A circuit breaker's control housing passes through an opening in the cell's door. Design the trim frame that closes the gap round it. The frame stays on the breaker, and the door shuts in front of it.

- Door opening: 130 x 340 mm. The frame must overlap its edges behind the door by at least 15 mm all round.
- Housing: 96.5 x 308.5 mm where the frame sits. The frame is slipped over it from the front.
- Two clips hold the frame from behind, at the middle of top and bottom. Each is 26 mm wide and needs a flat place on the frame's back between 169 and 181 mm from the centre.
- Load: a leaning hand, or the door touching it.
- Seen by the operator, with the door open or shut; no sharp edges.
- Indoors, 600 a year.

This is a large, thin frame that must stay flat. Pressing it from 1.5 mm DC01, a steel made for drawing, gives it stiffness through its shape. Folding couldn't carry the rim round the 27 mm corners. It is painted afterwards.

The outside is 166 x 380 mm, which puts 18 mm behind the door at the sides and 20 mm at top and bottom. The rim turns back 10 mm, away from the door, so its outer cut edge doesn't face the operator's hand.

The opening is 103 x 315 mm, which leaves about 3 mm clear all round the housing. That narrow inner edge would be the weakest part, so a bead 4 mm high runs round it. The bead is 119 x 331 mm at its foot and stands inside the door's opening without touching it.

The opening's cut edge lies at the front of this bead, within reach of the operator's hand. Left square, it would miss the need for no sharp edges, so its front corner is rounded to 0.5 mm. Its back corner and the rim's cut edge are deburred. Both are done before painting.

Between bead and rim the sheet stays flat, and there the clips are welded on.

CAD program (CadQuery, mm):

```python
"""Face plate. A pressed frame with a turned-back rim and a bead round its opening; origin in the middle of its face."""

import cadquery as cq

ESCUTCHEON = (99, 311)
FACE_PLATE = (166, 380)
FACE_R = 27
FACE_RIM = 10
FACE_T = 1.5
BEAD = 4
FACE_OPENING = (ESCUTCHEON[0] + 4, ESCUTCHEON[1] + 4, 6)
OPENING_EDGE = 0.5  # rounds the opening's front corner, which a hand can reach; the other cut corners are deburred


def rounded(width, height, radius):
    return cq.Sketch().rect(width, height).vertices().fillet(radius)


def drafted(size, radius, back, front, draft, edge):
    """A rounded, drafted block that stands out toward -y, its front edge rounded."""
    return (
        cq.Workplane("XZ")
        .workplane(offset=back)
        .placeSketch(rounded(*size, radius))
        .extrude(front - back, taper=draft)
        .faces("<Y")
        .edges()
        .fillet(edge)
    )


def less(size, margin):
    return size[0] - 2 * margin, size[1] - 2 * margin


def face_form(inside):
    """What the face plate's outer or inner skin encloses."""
    t = FACE_T * inside
    pan = drafted(less(FACE_PLATE, t), FACE_R - t, -FACE_RIM, -t, 0, 5 - t)
    bead = drafted(less(ESCUTCHEON, t / 2 - 10), 12 - t / 2, -t, BEAD - t, 35, 3 - t)
    form = pan.union(bead)
    bead_foot = form.faces("|Y").faces(">Y[1]").val().innerWires()[0]
    return form.newObject(bead_foot.Edges()).fillet(3 + t)


opening = cq.Workplane("XZ").placeSketch(rounded(*FACE_OPENING)).extrude(BEAD, both=True)

frame = face_form(False).cut(face_form(True)).cut(opening)
front_corner = frame.faces("<Y").val().innerWires()[0]

result = frame.newObject(front_corner.Edges()).fillet(OPENING_EDGE)
```
